Lower body half of a 40 g toy quadcopter; it must survive 1 m drops. Datum: floor z 0, craft's centre x, y 0, nose -y. The upper half meets it at z 17.5, 31 wide, with 8.4-wide diagonal arms and screw bosses 3 across at radius 28, ending at z 15.3. Four 7 x 20 motors, each with two 0.6 leads, stand at x, y ±28, z 6.4 and need air. A 22 x 0.6 board lies at z 8.6, y -9 to 23.7, screwed at y -4.2 and 16.1. Its two lamps, at x 4.5, y -6 and x -4.5, y 13, must show from below. Rings 0.95 thick slide over both ends to y -9 and 18. Each motor's guard brings a loop (z 17.5 to 18.8) with a 2.6 x 1.9 slot, 6.35 from the axis, 17.5° endward of sideways. The nose's clip hooks at y -8.1, z 6.5; the hatch's, at x -13.4, y 5, needs finger access. 200,000 a year.

Almost everything in the craft locates on this part, and it takes the landings. I choose injection moulded ABS, which is tough and can flex as a snap hook. The mould parts at the seam and pulls straight, so every feature must open up or down. Behind each guard hook a plain pod, which widens upward from radius 5.23 at z 12.4 to 5.35 at the seam, would trap the steel of the slit by 0.12. So I fill the pod out there to a flat, 5.41 from its axis at z 12.4 and 5.36 at the seam; the slit keeps 0.46 just above its floor.

Body walls are 0.95. Each motor stands in a pod 10.7 across, on four ribs that end in a ledge at z 6.4. Crush ribs leave 6.8 for the 7 mm can and take up scatter in the bore. Four windows about 3 wide open each foot downward, so air reaches the can without slides. Slots about 1.1 wide pinch the pair of 0.6 leads.

Sockets 0.8 deep locate the upper half's bosses, and the screw heads sit 1.2 up inside the arms. Each guard hook is 6.6 long and about 0.93 thick. Bent by 0.5 it is strained 1.5 × 0.93 × 0.5 / 6.6² = 1.6%. A notch in the right side bares the hatch's catch.

The part in build123d (millimetres):

```python
"""Lower shell."""

import functools
import math
from build123d import *

SEAM = 17.5  # height of the seam between the shells, and of the camera's axis
WALL = 0.9
COVER_WALL = 0.95  # lower shell, bands and tail cap
GAP = 0.1  # play between mouldings
DRAFT = 0.6
SEAM_DRAFT = 1.5
HOOK_BARB = 0.5
NOSE_BARB = 0.65
BARB_LAND, LEAD_IN = 0.25, 30  # a barb's crest, and the degrees of its ramp
MOTOR_PITCH = 56
MOTOR_XY = MOTOR_PITCH / 2
ARM_ANGLE = 45
ARM_REACH = math.hypot(MOTOR_XY, MOTOR_XY)
CORNERS = {"front left": (1, -1), "front right": (-1, -1), "rear right": (-1, 1), "rear left": (1, 1)}
NOSE_Y = -21.5
FRONT_Y = -9
REAR_Y = 18
FRONT_ROWS = [(NOSE_Y, 14.2, 13.1, 12.8, 2.3), (FRONT_Y, 14.7, 14.6, 14.2, 2.5)]
MIDDLE_ROWS = [FRONT_ROWS[-1], (5, 15.3, 15.2, 14.7, 2.8), (REAR_Y, 15.6, 15.5, 14.8, 3.1)]
REAR_ROWS = [(REAR_Y, 15.9, 15.9, 15.1, 3.1), (22.2, 15.8, 15.7, 15, 3.1)]
SEAT = COVER_WALL + GAP  # how far the shells step in under the bands
SEAT_FRONT_Y, SEAT_REAR_Y = -22.3, 20.9
SEAT_CUT_W, SEAT_CUT_Y = 23, (-10.4, 19.6)  # both seats are cut back above and below
LEG_W = 3.6
NOSE_CATCH_Y, RELEASE_D = FRONT_Y + WALL, 1.6  # a pin through the belly frees the nose's lower leg
ARM_HALF, ARM_UP, ARM_DOWN = 4.2, 3.5, 4.3
ARM_FULL_UP, ARM_FULL_DOWN = 2.1, 4
STUB = 6.5  # the motor cap covers the arm so far from the motor's axis
POD_R = 5.35
FOOT_PROFILE = [(1.5, 0), (2.8, 1.2), (3.8, 3.6), (4.7, 7), (5.2, 11)]  # (r, z)
FOOT_ROOM = [(2.95, 3.8), (3.8, 7.3), (4.3, 11)]
TOE_ROOM = [(1.1, 0.9), (2, 1.9), (2.15, 3.8)]
FOOT_WINDOW_W, FOOT_WINDOW_R, FOOT_WINDOW_TOP = 2.9, 3.1, 9.2
FLARE_R, FLARE_SIDE, FLARE_UP, FLARE_DOWN = 2, 0.5, 1.2, 1  # the arm blends into cap and pod
WIRE_SLOT_W = 1.15
WIRE_CLIP_R = 23
HOOK_ANGLE, HOOK_R, HOOK_ROOT_R, HOOK_W, HOOK_FOOT_Z, HOOK_FREE_Z = 17.5, 6.3, 5.85, 2.4, 11, 12.4  # it stands off its pod by a slit wide enough for steel
LOOP_R = 8.3
LOOP_H = 1.3
HOOK_CATCH_Z = SEAM + LOOP_H + 2 * GAP
SCREW_L = 4
PILOT_D, CLEAR_D, BOSS_D = 1.1, 1.6, 3
ARM_SCREW_R = 28
RECESS_D, RECESS_DEPTH, WELL_D, SOCKET_DEPTH = 2.9, 1.2, 4.5, 0.8
ARM_SCREW_Z = SEAM - ARM_DOWN + RECESS_DEPTH
MOTOR_D = 7
MOTOR_Z = 6.4
LEDGE_R, CAN_SEAT_R, CAN_GRIP_D, CAN_RIB_D, CAN_RIB_L = 2.5, 3.55, 6.8, 0.7, 4.5  # crush ribs hold the can
DOT_D = 1
DOT_H = 0.2
ARM_DOT_R = 24.5
BAY_FRONT = -2.9
LATCH_Y = 5
LATCH_W = 5
LATCH_X = 13.35
LATCH_WINDOW_H = 4
BOARD_T, BOARD_Z = 0.6, 8.6
BOARD_SCREWS = [(0, -4.2), (0, 16.1)]
BOARD_REST_X, BOARD_REST_Y = 10.3, (4, 16.1)
LAMPS = [(4.5, -6), (-4.5, 13)]
LAMP_HOLE_D = 2
VENT_W, VENT_PITCH, VENT_COUNT = 1.7, 2.9, 7
BELLY_VENTS = (4.6, 13)
BOTTOM = (Align.CENTER, Align.CENTER, Align.MIN)
TOP = (Align.CENTER, Align.CENTER, Align.MAX)


def tan(degrees):
    return math.tan(math.radians(degrees))


def arch(half, rise, full):
    """Half a rounded-square outline, from +x to -x. It leans in from its ends by the seam's draft."""
    lean, steps = tan(SEAM_DRAFT) * abs(rise), 12
    points = []
    for k in range(steps + 1):
        c, s = math.cos(math.pi * k / steps), math.sin(math.pi * k / steps)
        r = (abs(c) ** full + abs(s) ** full) ** (-1 / full)
        points.append(Vector((half - lean * r * s) * r * c, rise * r * s))
    speed = math.pi / steps
    ends = [Vector(-lean, rise) * speed, Vector(-lean, -rise) * speed]
    return Edge.make_spline(points, ends, parameters=list(range(steps + 1)), scale=False)


def section(half, up, down, full, side=0, past=0):
    """A cross section: whole, or its upper (1) or lower (-1) half, which may run on past the seam."""
    full_up, full_down = full if isinstance(full, tuple) else (full, full)
    upper, lower = arch(half, up, full_up), arch(half, -down, full_down)
    if not side:
        return Face(Wire([upper, lower]))
    corners = [(-half, 0), (-half, -side * past), (half, -side * past), (half, 0)] if past else [(-half, 0), (half, 0)]
    return Face(Wire([upper if side > 0 else lower, *(Edge.make_line(a, b) for a, b in zip(corners, corners[1:]))]))


def row_at(rows, y):
    """The fuselage's row at y, between or beyond the given ones."""
    a, b = next(((a, b) for a, b in zip(rows, rows[1:]) if y <= b[0]), rows[-2:])
    return tuple(p + (q - p) * (y - a[0]) / (b[0] - a[0]) for p, q in zip(a, b))


def stretch(rows, y0, y1):
    """The same skin from y0 to y1."""
    return [row_at(rows, y0), *(r for r in rows[1:-1] if y0 < r[0] < y1), row_at(rows, y1)]


def crown(rows, y, side=1, x=0, inset=0):
    """Height of the skin above (1) or below (-1) the point x, y."""
    _, half, up, down, full = row_at(rows, y)
    return SEAM + side * ((up if side > 0 else down) - inset) * (1 - abs(x / (half - inset)) ** full) ** (1 / full)


def across(y, lean=0):
    """The plane across the fuselage at y, with its origin on the seam."""
    return Plane(origin=(0, y, SEAM), x_dir=(1, 0, 0), z_dir=(0, -1, tan(lean)))


def hull(rows, inset=0, side=0, past=0):
    """The fuselage's skin through rows as a solid. The ends of a half lean in, for draft."""
    leans = [side * DRAFT, *[0] * (len(rows) - 2), -side * DRAFT]
    faces = [across(y, lean) * section(half - inset, up - inset, down - inset, full, side, past) for (y, half, up, down, full), lean in zip(rows, leans)]
    return Solid.make_loft([f.outer_wire() for f in faces])


def arm_section(r, inset=0, side=0, past=0):
    """The arm's section r from the centre, for an arm along +x."""
    place = Plane(origin=(r, 0, SEAM), x_dir=(0, 1, 0), z_dir=(1, 0, 0))
    return place * section(ARM_HALF - inset, ARM_UP - inset, ARM_DOWN - inset, (ARM_FULL_UP, ARM_FULL_DOWN), side, past)


def arm(r0, r1, inset=0, side=0, past=0):
    """An arm along +x from r0 to r1."""
    return Solid.extrude(arm_section(r0, inset, side, past), (r1 - r0, 0, 0))


def arm_flare(side, inset=0):
    """The blend of an arm into cap (1) or pod (-1), for an arm along +x from the motor's axis."""
    wide = Plane(origin=(FLARE_R, 0, SEAM), x_dir=(0, 1, 0), z_dir=(1, 0, 0)) * section(ARM_HALF + FLARE_SIDE, ARM_UP + FLARE_UP, ARM_DOWN + FLARE_DOWN, (ARM_FULL_UP, ARM_FULL_DOWN), side)
    return Solid.make_loft([wide.outer_wire(), arm_section(STUB, inset, side).outer_wire()])


def on_arms(r=0, z=0):
    """One place on each arm, r from the centre, with x pointing outward."""
    return [Rot(0, 0, ARM_ANGLE + 90 * k) * Pos(r, 0, z) for k in range(4)]


def on_hooks():
    """One place on each motor's axis, with x pointing to its hook."""
    return [Pos(sx * MOTOR_XY, sy * MOTOR_XY) * Rot(0, 0, 90 - 90 * sx + sx * sy * HOOK_ANGLE) for sx, sy in CORNERS.values()]


def prism(corners, z0, z1, taper=DRAFT, radius=0):
    """An outline in plan, drawn from z0 to z1 and narrowing on the way."""
    with BuildPart() as block:
        for z in (z0, z1):
            with BuildSketch(Plane.XY.offset(z)) as plan:
                Polygon(*corners, align=None)
                shrink = abs(z - z0) * tan(taper)
                if shrink:
                    offset(amount=-shrink, kind=Kind.INTERSECTION)
                if radius:
                    fillet(plan.vertices(), radius - shrink)
        loft(ruled=True)
    return block.part


def oblong(x0, x1, y0, y1):
    return [(x0, y0), (x1, y0), (x1, y1), (x0, y1)]


def fin(corners, plane, thickness):
    """An outline on a plane, given a thickness to both sides."""
    with BuildPart() as blade:
        with BuildSketch(plane):
            Polygon(*corners, align=None)
        extrude(amount=thickness / 2, both=True)
    return blade.part


def turned(corners):
    """A body of revolution about z from its (r, z) corners."""
    with BuildPart() as body:
        with BuildSketch(Plane.XZ):
            Polygon(*corners, align=None)
        revolve()
    return body.part


def post(d, z0, z1):
    """A round post or pin that is d across at z1 and widens toward z0 by the draft."""
    return turned([(0, z0), (d / 2 + abs(z1 - z0) * tan(DRAFT), z0), (d / 2, z1), (0, z1)])


def vents(plane, middle, length, depth):
    """A row of cooling slots along the plane's y. They narrow away from the plane, for draft."""
    with BuildPart() as slots:
        with BuildSketch(plane):
            with Locations((0, middle)), GridLocations(VENT_PITCH, 0, VENT_COUNT, 1):
                SlotOverall(length, VENT_W, rotation=90)
        extrude(amount=depth, taper=DRAFT)
    return slots.part


def dot():
    """The raised mark under the two arms whose propellers turn anticlockwise, seen from above. It stands DOT_H under the plane z = 0."""
    return turned([(0, DOT_H), (DOT_D / 2 + DOT_H, DOT_H), (DOT_D / 2 - DOT_H, -DOT_H), (0, -DOT_H)])


def crush_ribs(count, start, grip_d, rib_d, root_z, tip_z):
    """Round ribs in a seat that leave grip_d free. Their pointed tips lead the part in."""
    shoulder = tip_z + math.copysign(rib_d, root_z - tip_z)
    with BuildPart() as ribs:
        with PolarLocations((grip_d + rib_d) / 2, count, start):
            add(turned([(0, root_z), (rib_d / 2, root_z), (rib_d / 2, shoulder), (0.05, tip_z), (0, tip_z)]))
    return ribs.part


def bullet(profile, top_r, top_z):
    """The pod's form: a rounded foot under a slightly tapered sleeve."""
    with BuildPart() as body:
        with BuildSketch(Plane.XZ):
            with BuildLine():
                ThreePointArc(*profile) if len(profile) == 3 else Spline(*profile)
                Polyline(profile[-1], (top_r, top_z), (0, top_z), (0, profile[0][1]), profile[0])
            make_face()
        revolve()
    return body.part


def arm_notch(clearance, side=0):
    """What the front band leaves free behind the crest of the left arm, so that it can slide on."""
    low = SEAM - ARM_DOWN - clearance if side <= 0 else SEAM
    high = SEAM + ARM_UP + clearance if side >= 0 else SEAM
    with BuildPart() as notch:
        with BuildSketch(Plane.XY.offset(low)):
            Polygon((12.5, -12.5), (16, -16), (16, FRONT_Y + 0.5), (12.5, FRONT_Y + 0.5), align=None)
        extrude(amount=high - low)
    return notch.part


@functools.cache
def shell_skin(side):
    """The outside of the upper (1) or lower (-1) shell: middle, the two band seats and four arms."""
    arm_end = ARM_REACH - STUB - GAP if side > 0 else ARM_REACH
    with BuildPart() as skin:
        add(hull(MIDDLE_ROWS, 0, side))
        add(hull(stretch(FRONT_ROWS, SEAT_FRONT_Y, FRONT_Y + 0.5), SEAT, side))
        add(hull(stretch(REAR_ROWS, REAR_Y - 0.5, SEAT_REAR_Y), SEAT, side))
        cheek = hull(stretch(FRONT_ROWS, -17, FRONT_Y + 0.3), GAP, side) & arm_notch(-GAP, side)
        add([cheek, cheek.mirror(Plane.YZ)])
        with Locations(on_arms()):
            add(arm(10, arm_end, 0, side))
    return skin.part


@functools.cache
def shell_room(side, wall=WALL):
    """The hollow of that shell. It runs past the seam and out of both ends."""
    middle_end = REAR_Y - wall if side < 0 else BAY_FRONT
    arm_end = ARM_REACH - STUB + 1 if side > 0 else ARM_REACH - 3
    with BuildPart() as room:
        add(hull(stretch(MIDDLE_ROWS, FRONT_Y + wall, middle_end), wall, side, 1))
        add(hull(stretch(FRONT_ROWS, SEAT_FRONT_Y - 1, FRONT_Y + 1.5), SEAT + wall, side, 1))
        add(hull(stretch(REAR_ROWS, REAR_Y - 1.5, SEAT_REAR_Y + 1), SEAT + wall, side, 1))
        with Locations(on_arms()):
            add(arm(10, arm_end, wall, side, 1))
    return room.part


def leg_z(side):
    """Height of the back of the nose's upper (1) or lower (-1) leg: its barb just passes through the band."""
    return crown(FRONT_ROWS, NOSE_Y, side, inset=COVER_WALL) - side * (NOSE_BARB + 2 * GAP + 0.05)


def nose_ridge(side):
    """The ridge inside a shell behind which the nose hooks."""
    half = LEG_W / 2 + 0.3
    return prism(oblong(-half, half, NOSE_CATCH_Y - WALL - 0.2, NOSE_CATCH_Y), leg_z(side) + side * 3, leg_z(side) + side * GAP)


def seat_cuts(side):
    """Lighten both seats above (1) or below (-1)."""
    spans = (SEAT_FRONT_Y - 3, SEAT_CUT_Y[0]), (SEAT_CUT_Y[1], SEAT_REAR_Y + 3)
    return [prism(oblong(-SEAT_CUT_W / 2, SEAT_CUT_W / 2, *span), SEAM, SEAM + side * 16, -DRAFT, 1.5) for span in spans]


def pod_room(wall=WALL):
    """The hollow of a pod. It steps in under the windows, so that their sills are blunt."""
    (sill_r, sill_z), thinner = TOE_ROOM[-1], WALL - wall
    with BuildPart() as room:
        add(bullet([(r + thinner, z - thinner * (z == sill_z)) for r, z in FOOT_ROOM], POD_R - wall, SEAM + 1))
        add(turned([(0, TOE_ROOM[0][1] - thinner), *[(r + thinner, z - thinner) for r, z in TOE_ROOM], (0, sill_z - thinner)]))
    return room.part


def pod_inside():
    """The hollow of a pod less its four ribs, which guide and grip the can and end in the ledge that it stands on."""
    sill_z = TOE_ROOM[-1][1]
    outline = [(LEDGE_R - 0.1, sill_z), (LEDGE_R, MOTOR_Z), (CAN_SEAT_R, MOTOR_Z), (CAN_SEAT_R + 0.11, SEAM - 0.8), (CAN_SEAT_R + 0.45, SEAM), (POD_R, SEAM), (POD_R, sill_z)]
    rib = fin(outline, Plane.XZ, 2 * WALL) & prism(oblong(1, POD_R + 1, -WALL / 2 - 0.1, WALL / 2 + 0.1), sill_z, SEAM)
    with BuildPart() as room:
        add(pod_room())
        with PolarLocations(0, 4, 45):
            add(rib, mode=Mode.SUBTRACT)
        add(crush_ribs(4, 45, CAN_GRIP_D, CAN_RIB_D, MOTOR_Z, MOTOR_Z + CAN_RIB_L), mode=Mode.SUBTRACT)
    return room.part


def foot_windows():
    """Four windows in a foot. They open downward, so the mould needs no slides."""
    with BuildPart() as windows:
        with PolarLocations(0, 4):
            add(prism(oblong(FOOT_WINDOW_R - 0.2, POD_R + 1, -FOOT_WINDOW_W / 2 - 0.1, FOOT_WINDOW_W / 2 + 0.1), -1, FOOT_WINDOW_TOP, 1, 0.7))
    return windows.part


def hook():
    """The hook over which the guard's loop snaps. A fingernail pushes it back with 2 N: it is 6.6 long and strained 1.6%, and its tip swings 0.7 of the 0.9 that the loop leaves."""
    face, catch, reach = HOOK_R + WALL, HOOK_CATCH_Z, HOOK_BARB + GAP
    top = catch + BARB_LAND + (reach + GAP) / tan(LEAD_IN)
    outline = [(POD_R - 0.5, HOOK_FOOT_Z), (HOOK_ROOT_R + COVER_WALL, HOOK_FREE_Z - 0.2), (face, catch), (face + reach, catch), (face + reach, catch + BARB_LAND), (face - GAP, top),
               (HOOK_R, top), (HOOK_R - 0.02, catch), (HOOK_ROOT_R + 0.02, HOOK_FREE_Z + 0.2), (HOOK_ROOT_R - 0.2, HOOK_FREE_Z),
               (POD_R + 0.06, HOOK_FREE_Z), (POD_R + 0.01, SEAM), (POD_R - 0.5, SEAM)]  # the last three fill out the pod, so that the slit's steel pulls upward
    plan = oblong(POD_R - 1, LOOP_R, -HOOK_W / 2, HOOK_W / 2)
    return fin(outline, Plane.XZ, HOOK_W + 1) & (prism(plan, SEAM, HOOK_FOOT_Z, 1) + prism(plan, SEAM, catch + 2))


def wire_clip():
    """Two posts across an arm's trough. The motor's leads are pressed down between them, 2 under the seam."""
    floor, near, far = SEAM - ARM_DOWN + WALL / 2, WIRE_SLOT_W / 2 - 0.05, WIRE_SLOT_W / 2 + 1.3
    with BuildPart() as clip:
        add(prism(oblong(-0.55, 0.55, near, far), floor, SEAM - 0.4))
        chamfer(clip.edges().group_by(Axis.Z)[-1].sort_by(Axis.Y)[0], 0.3)
        mirror(about=Plane.XZ)
    return clip.part


def belly_openings():
    """Cooling slots under the board, a peephole under each lamp, and the hole under the nose's lower barb."""
    with BuildPart() as openings:
        add(vents(Plane.XY.offset(2), *BELLY_VENTS, 4.5))
        with BuildSketch(Plane.XY.offset(2)):
            with Locations(LAMPS):
                Circle(LAMP_HOLE_D / 2)
            with Locations((0, NOSE_CATCH_Y + RELEASE_D / 2 + GAP)):
                Circle(RELEASE_D / 2)
        extrude(amount=4.5)
    return openings.part


def latch_window():
    """A notch in the shell's right side, through which a fingernail presses the hatch's barb."""
    half = LATCH_W / 2 + 1.5
    return prism(oblong(-18, -LATCH_X, LATCH_Y - half, LATCH_Y + half), SEAM + 1, SEAM - LATCH_WINDOW_H, 3)


def screw_recesses():
    """Head recess and clearance hole under each arm."""
    with BuildPart() as recesses:
        with Locations(on_arms(ARM_SCREW_R, ARM_SCREW_Z)):
            Cylinder(RECESS_D / 2, RECESS_DEPTH + 1, align=TOP)
            Cylinder(CLEAR_D / 2, WALL, align=BOTTOM)
    return recesses.part


@functools.cache
def make_lower_shell():
    floor = SEAM - ARM_DOWN + WALL
    well_top = ARM_SCREW_Z + WALL + SOCKET_DEPTH
    with BuildPart() as room:
        add(shell_room(-1, COVER_WALL))
        with Locations(on_arms(ARM_REACH)):
            add(post(2 * POD_R - 0.1, floor - 1, SEAM + 2), mode=Mode.SUBTRACT)
            add(pod_inside())
            add(prism(oblong(-POD_R - 1, -MOTOR_D / 2 - 0.2, -WIRE_SLOT_W / 2, WIRE_SLOT_W / 2), SEAM + 1, floor + 0.2))
        with Locations(on_arms(ARM_SCREW_R)):  # wells for the screws, with a socket that locates the frame's boss
            add(post(WELL_D, floor - 0.5, well_top), mode=Mode.SUBTRACT)
        with Locations(on_arms(ARM_SCREW_R, well_top)):
            add(turned([(0, -SOCKET_DEPTH), (BOSS_D / 2 + 0.05, -SOCKET_DEPTH), (BOSS_D / 2 + 0.15, 0), (0, 0)]))
        with Locations(on_arms(WIRE_CLIP_R)):
            add(wire_clip(), mode=Mode.SUBTRACT)
        add(nose_ridge(-1), mode=Mode.SUBTRACT)
        with Locations(BOARD_SCREWS):  # posts and rests for the flight board
            add(post(BOSS_D, 3, BOARD_Z), mode=Mode.SUBTRACT)
        for x, y in ((x, y) for x in (-1, 1) for y in BOARD_REST_Y):
            rest = oblong(*sorted((x * (BOARD_REST_X - 0.1), x * 14)), y - WALL / 2, y + WALL / 2)
            add(prism(rest, 5, BOARD_Z), mode=Mode.SUBTRACT)
    with BuildPart() as shell:
        add(shell_skin(-1))
        with Locations(on_arms(ARM_REACH)):
            add(bullet(FOOT_PROFILE, POD_R, SEAM))
            add(arm_flare(-1, GAP), rotation=(0, 0, 180))
        with Locations(on_arms(ARM_DOT_R, SEAM - ARM_DOWN)[::2]):
            add(dot())
        with Locations(on_hooks()):
            add(hook())
        add(room.part, mode=Mode.SUBTRACT)
        with Locations(on_arms(ARM_REACH)):
            add(foot_windows(), mode=Mode.SUBTRACT)
        add([*seat_cuts(-1), belly_openings(), latch_window(), screw_recesses()], mode=Mode.SUBTRACT)
        with Locations(BOARD_SCREWS):
            add(post(PILOT_D, BOARD_Z, BOARD_Z + BOARD_T - SCREW_L - 0.35), mode=Mode.SUBTRACT)
    return shell.part


result = make_lower_shell()
```
